Two reels in a tape cleaner need minding: one must never turn back, the other must not run on. One piece between them should do both.

Datum: the midpoint between their axles, x toward the take-up reel. The axles are at x ±20.54. Both reels have a rim of 16 mm radius with 48 ratchet teeth, 0.5 deep, between z −3.45 and −2.35. Seen from +z, both turn anticlockwise as the tape winds, and the teeth's steep faces look clockwise.

- Take-up reel: stop it within one tooth, with little drag when it winds.
- Supply reel: steady drag of about 2 N·mm, with no clicking over the teeth.

The tray's floor is at z −3.6. On it stands a key 12.8×1.6 and 2.8 high, with crush ribs 2 mm across near its ends. Its centre is 1.5 mm from the datum, back along its length, which is turned 65° from x. Two pegs above the arms end at z −2.15. Dry, −10 to 50 °C, 200,000 a year.

Acetal gives the arms their spring and slides well on the teeth. The piece is flat apart from its hub, and is moulded without slides.

The hub is a sleeve with 1.2 mm walls round a 13 × 1.8 mm slot, which the key's 2 mm ribs grip. The long slot resists the arms' twist. Since it lies off centre, the pawl can't be fitted the wrong way round.

Each arm reaches about 14 mm from the centre to its reel. The stop arm is 0.8 mm thick, with 0.3 mm of preload, so it clicks over the teeth lightly. The brake arm is 1.3 mm thick, which makes it about (1.3 / 0.8)³ = 4 times as stiff, and has 0.6 mm of preload.

The brake's shoe is 3 mm long. The teeth are 2.1 mm apart, so it always bridges them and can't drop in. 2 N·mm is only 0.125 N of drag at the rim; it depends on friction and is to be tested.

CAD program (OpenSCAD, mm):

```openscad
// Pawl. A light arm keeps the take-up reel from turning back; a stiffer one presses its shoe on the supply reel.

$fn = 96;
eps = 0.01;

FLOOR = -3.6;
SUPPLY = [23.5, 13.5];
TAKE_UP = [64.5, 16];
REEL_R = 16;
RATCHET_DEPTH = 0.5;
PAWL_T = [0.8, 1.3];
PAWL_Z = [-3.5, -2.3];
PAWL_AT = 225;
STOP_PRELOAD = 0.3;
// the brake's shoe bridges the ratchet's teeth, and drags with about 2 N mm
SHOE_L = 3;
SHOE_AT = 220;
SHOE_PRELOAD = 0.6;
// off centre, so that the pawl goes in one way only
KEY_L = 13;
KEY_W = 1.8;
KEY_H = 2.8;
KEY_TURN = 65;
KEY_OFF = -1.5;

function polar(centre, r, angle) = centre + r * [cos(angle), sin(angle)];

reel = [norm(TAKE_UP - SUPPLY) / 2, 0];
inner = REEL_R - SHOE_PRELOAD;
point = REEL_R - RATCHET_DEPTH - STOP_PRELOAD;
back = [REEL_R + 0.3 + PAWL_T[0] / 2 - STOP_PRELOAD, REEL_R + 0.3 + PAWL_T[1] / 2];
tooth = [
    for (p = [[back[0], -4.8], [back[0], -0.2], [point, -0.2], [point, -0.9]])
        polar(reel, p[0], PAWL_AT + p[1])
];
shoe = [
    for (p = [[back[1], -SHOE_L], [back[1], SHOE_L / 2], [inner, SHOE_L / 2], [inner, -SHOE_L / 2]])
        polar(polar(reel, p[0], SHOE_AT), p[1], SHOE_AT + 90)
];

module key(length, width) {
    rotate(KEY_TURN)
        translate([KEY_OFF, 0])
            hull()
                for (side = [-1, 1])
                    translate([side * (length - width) / 2, 0])
                        circle(d = width);
}

module arm(thick, r, tip) {
    root = [0, -1.6];
    end = polar(reel, r, PAWL_AT - 1.5);
    translate([0, 0, PAWL_Z[0]])
        linear_extrude(PAWL_Z[1] - PAWL_Z[0]) {
            hull()
                for (p = [root, end])
                    translate(p)
                        circle(d = thick);
            polygon(tip);
        }
}

module pawl() {
    difference() {
        union() {
            translate([0, 0, FLOOR])
                linear_extrude(KEY_H)
                    key(KEY_L + 2.4, KEY_W + 2.4);
            arm(PAWL_T[0], back[0], tooth);
            rotate(180)
                arm(PAWL_T[1], back[1], shoe);
        }
        translate([0, 0, FLOOR - eps])
            linear_extrude(KEY_H + 2 * eps)
                key(KEY_L, KEY_W);
    }
}

pawl();
```
